A steel strap, 24 mm wide, holds the battery pack down in a robotic mower. Between the strap's flat underside, 200 mm long, and the top of the pack there is a gap of 2.1 mm; the pack's height may vary by 0.5 mm either way.

Fill that gap so that the 2.3 kg pack neither rattles while mowing nor shifts when the mower is carried nose down or turned over to clean it. The pack's case is thin plastic, so the strap must not bear on it directly. Low stops in the mower's tub stand about 1 mm ahead of the pack, and close behind it and at its ends. The space is dry and closed. The filler should stay with the strap when the battery is changed. 20,000 a year.

The gap can be anything from 1.6 to 2.6 mm, so the filler must be soft and thicker than the largest gap. Foam 3 mm thick is squeezed by 30% at the nominal gap, by 13% with the lowest pack and by 47% with the highest. It never goes solid, and it presses in every case if it springs back well. Under the highest pack it is squeezed by 1.4 mm, and it must still fill 2.6 mm if the lowest pack takes that one's place, so it may keep at most 0.4 / 1.4 = 29% of its squeeze. Microcellular polyurethane foam typically keeps less than 10%; soft closed-cell sponge can keep too much.

The pad is as wide as the strap, 24 mm, and 180 mm long, which keeps it 10 mm clear of the bends at each end. Over that area the pack's weight, with the mower upside down, is 23 N / 4,320 mm² = 5 kPa, which squeezes a soft upholstery foam by about half, but is a light load for a grade that takes 15 to 35 kPa at 25% squeeze. Order the polyurethane in that firmness. With the mower carried nose down, the pack may slip on the foam by about 1 mm, and then rests against the tub's stop. That is a shift, and misses the brief: under a low pack the foam presses too lightly for its friction to be relied on. The tub must change, not the pad: its front stop must come about 0.8 mm nearer, as close to the pack as the stops behind it and at its ends.

It is a plain strip with 2 mm corners, cut from sheet on a steel-rule die and glued to the strap.

CAD program (CadQuery, mm):

```python
"""Battery pad."""

import cadquery as cq

BATTERY_SIZE = (200, 92, 65)
PAD_T = 3
STRAP_W = 24

result = (
    cq.Workplane("XY")
    .box(BATTERY_SIZE[0] - 20, STRAP_W, PAD_T, centered=(True, True, False))
    .edges("|Z")
    .fillet(2)
)
```
